A delivery robot's rear castor is too tall to fit under the floor plate, so something must hold it higher while its wheel, trailing 22 mm, swivels through a 92 mm well in that plate. Measured from the plate's underside on the swivel axis, the castor's 60 × 60 mm top plate seats 30 mm up and has holes for M5 at 24 mm each way, screwed from below; the floor plate is steel, 4.76 mm thick, may be notched to suit, and ends 60 mm inboard at the battery's opening. The castor pushes up with as much as 270 N when it carries the rear alone, indoors and dry, and 600 of these supports are needed a year.

The support has to straddle the well, so it is a U-shaped bridge folded from 4.76 mm S235 steel and welded to the floor plate. Laser cutting and two bends make it without a tool.

The legs stand 96 mm apart inside, outside the well. At the foot each leg narrows from 62 mm to a tab 30 mm wide and as deep as the plate is thick. The tab drops into a notch and the shoulders rest on the plate, so height and place are set before welding. The outside width of 105.5 mm keeps clear of the battery's opening.

The top's underside is the castor's seat, and four M5 threads go right through it. At 270 N over a span of about 101 mm, with the wheel trailing sideways, the moment is 270 × (101/4 + 22/2) = 9,800 N mm. On a section of 62 × 4.76 mm that is 42 MPa, far below the steel's yield of 235 MPa.

The part in FreeCAD (millimetres):

```python
"""Castor bridge."""

import FreeCAD as App
import Part
from FreeCAD import Vector

THICK = 4.76
CASTOR_H = 100
CASTOR_PITCH = 48
CASTOR_SCREW = 5
BRIDGE_INSIDE, BRIDGE_L, BRIDGE_TAB = 96, 62, 30
FLOOR_Z = 70
SIDES = (-1, 1)


def grid(x, y, middle_y=0):
    """Four places, x and y to each side of the middle."""
    return [(i * x, middle_y + j * y) for j in SIDES for i in SIDES]


def rounded_block(half_x, height, radius):
    """A block as long as the bridge, its two top edges along y rounded."""
    block = Part.makeBox(2 * half_x, BRIDGE_L, height, Vector(-half_x, -BRIDGE_L / 2, 0))
    edges = [e for e in block.Edges
             if abs(e.CenterOfMass.z - height) < 1e-3 and abs(abs(e.CenterOfMass.x) - half_x) < 1e-3]
    return block.makeFillet(radius, edges)


CASTOR_THREADS = grid(CASTOR_PITCH / 2, CASTOR_PITCH / 2)
BRIDGE_H = CASTOR_H + THICK - FLOOR_Z

leg_x = BRIDGE_INSIDE / 2 + THICK
bridge = rounded_block(leg_x, BRIDGE_H, 2 * THICK).cut(
    rounded_block(BRIDGE_INSIDE / 2, BRIDGE_H - THICK, THICK))

cutters = []
for side in SIDES:
    middle_y = side * (BRIDGE_L + BRIDGE_TAB) / 2
    cutters.append(Part.makeBox(2 * leg_x, BRIDGE_L, THICK,
                                Vector(-leg_x, middle_y - BRIDGE_L / 2, 0)))  # shoulders
for x, y in CASTOR_THREADS:
    cutters.append(Part.makeCylinder(CASTOR_SCREW / 2, THICK + 2,
                                     Vector(x, y, BRIDGE_H - THICK - 1)))  # M5

result = bridge.cut(cutters).removeSplitter()
Part.show(result)
```
